A food robot carries four trays between two pillars whose faces are 414 apart. Each tray takes 10 kg and a 350 x 420 serving tray, on a soft 3 mm pad that hooks over its ends; with the pad it may be 500 long. Dishes must not slide off sideways, and people need to get their fingers under a serving tray at the front.

The supports have M4 threads 188 either side of the centreline, in pairs 100 apart fore and aft. The pillars lean, so the pairs are centred 20, 45, 70 and 95 behind the tray's middle, from the lowest level up. Nothing may stand proud under the pad.

The worst load is 100 N on the front edge of the top tray. Wet service; 12,000 a year.

I want one tray for all four levels, so each side has a row of eight holes at a pitch of 25, and each level uses two of them. They are countersunk to 9 mm, so screw heads lie flush under the pad.

The material is 4 mm 5052-H32, which bends well and resists water; it is blanked, bent and powder coated. Rims 24 high keep dishes in at the sides and leave 404 between them. The outside is 412, 1 mm clear of each pillar.

The rims also carry the overhang. On the top tray the front edge is 287 ahead of the front screws, so 100 N gives 100 x 287/(2 x 4 x 24²/6) = 37 MPa in the rims alone.

Front and back stay open. The rims slope down at their ends, and a notch in the front edge, 19 deep, lets fingers under a serving tray that is set flush with that edge.

The model, in FreeCAD:

```python
"""Tray."""

from math import sin, tan
import FreeCAD as App
import Part
from FreeCAD import Vector

SIDES = (-1, 1)  # left and right, as one faces the tray's front
CLEAR = {3: 3.4, 4: 4.5, 5: 5.5, 6: 6.6, 8: 9}  # ISO 273 medium
LEVELS = 4
TRAY_L, TRAY_W, TRAY_T, PAD_T = 490, 404, 4, 3
TRAY_CORNER, TRAY_BEND = 29, 5
RIM_H, RIM_L, RIM_RAMP = 24, 424, 36
NOTCH_W, NOTCH_DEPTH = 110, 22
UPRIGHT_Y, LEVEL_SHIFT = 20, 25  # how far behind the tray's middle the pairs of threads are centred at the lowest level, and how much farther with each level up
TRAY_SCREW_X, TRAY_SCREW_PITCH, TRAY_SINK = 188, 100, 9
LEVEL_Y = [UPRIGHT_Y + k * LEVEL_SHIFT for k in range(LEVELS)]


def outline(corners):
    """A closed outline in XY through corners (x, y) or (x, y, radius)."""
    spots, path = [Vector(c[0], c[1], 0) for c in corners], []
    for k, corner in enumerate(corners):
        here, radius = spots[k], corner[2] if len(corner) > 2 else 0
        if not radius:
            path.append((here,))
            continue
        back, on = [(spots[i % len(spots)] - here).normalize() for i in (k - 1, k + 1)]
        half = back.getAngle(on) / 2
        run = radius / tan(half)
        path.append((here + back * run, here + (back + on).normalize() * (radius / sin(half) - radius), here + on * run))
    edges = []
    for bend, following in zip(path, path[1:] + path[:1]):
        if len(bend) > 1:
            edges.append(Part.Arc(*bend).toShape())
        edges.append(Part.LineSegment(bend[-1], following[0]).toShape())
    return Part.Wire(edges)


UP = Vector(0, 0, 1)


def folded(line, thickness, radius):
    """The section of a sheet that is folded along this middle line."""
    spots = [Vector(x, y, 0) for x, y in line]
    ways = [(b - a).normalize() for a, b in zip(spots, spots[1:])]

    def skin(side):
        for spot, a, b in zip(spots, ways[:1] + ways, ways + ways[-1:]):
            corner = spot + Vector(-a.y - b.y, a.x + b.x, 0) * (side * thickness / 2 / (1 + a.dot(b)))
            turn = side * a.cross(b).z
            yield corner.x, corner.y, 0 if abs(turn) < 0.01 else radius if turn > 0 else radius + thickness

    return Part.Face(outline([*skin(-1), *[*skin(1)][::-1]]))


def tray_plan(half_w, half_l, corner, notch):
    """A tray from above, with a hand notch in its front edge."""
    floor = TRAY_L / 2 - NOTCH_DEPTH
    edge = [(-half_w, -half_l, corner), (-notch / 2 - 4, -half_l, 6), (-notch / 2 + 10, -floor, 10), (notch / 2 - 10, -floor, 10), (notch / 2 + 4, -half_l, 6), (half_w, -half_l, corner)]
    return Part.Face(outline([*edge, (half_w, half_l, corner), (-half_w, half_l, corner)]))


TRAY_FLAT = TRAY_W / 2 - TRAY_BEND
TRAY_HOLES = [(s * TRAY_SCREW_X, y + v * TRAY_SCREW_PITCH / 2) for s in SIDES for v in SIDES for y in LEVEL_Y]  # one tray fits all levels

section = folded([(-(TRAY_W + TRAY_T) / 2, RIM_H), (-(TRAY_W + TRAY_T) / 2, TRAY_T / 2), ((TRAY_W + TRAY_T) / 2, TRAY_T / 2), ((TRAY_W + TRAY_T) / 2, RIM_H)], TRAY_T, TRAY_BEND)
section.Placement = App.Placement(Vector(0, -RIM_L / 2, 0), App.Rotation(Vector(1, 0, 0), 90))
tray = section.extrude(Vector(0, RIM_L, 0))

end = [(RIM_L / 2, -1), (RIM_L / 2, TRAY_T + TRAY_BEND + 3, 4), (RIM_L / 2 - RIM_RAMP, RIM_H, 20)]
side_view = Part.Face(outline(end + [(-c[0], *c[1:]) for c in end[::-1]]))
side_view.Placement = App.Placement(Vector(-TRAY_W, 0, 0), App.Rotation(Vector(1, 1, 1), 120))  # x to y, y to z
tray = tray.common(side_view.extrude(Vector(2 * TRAY_W, 0, 0)))

plate = tray_plan(TRAY_FLAT, TRAY_L / 2 - PAD_T, TRAY_CORNER, NOTCH_W).extrude(UP * TRAY_T)
tray = tray.fuse(plate).removeSplitter()

sink_depth = (TRAY_SINK - CLEAR[4]) / 2  # 90 degree countersink
hole = Part.makeCylinder(CLEAR[4] / 2, TRAY_T - sink_depth).fuse(
    Part.makeCone(CLEAR[4] / 2, TRAY_SINK / 2, sink_depth, Vector(0, 0, TRAY_T - sink_depth)))
tray = tray.cut([hole.translated(Vector(x, y, 0)) for x, y in TRAY_HOLES])

result = tray
Part.show(result)
```
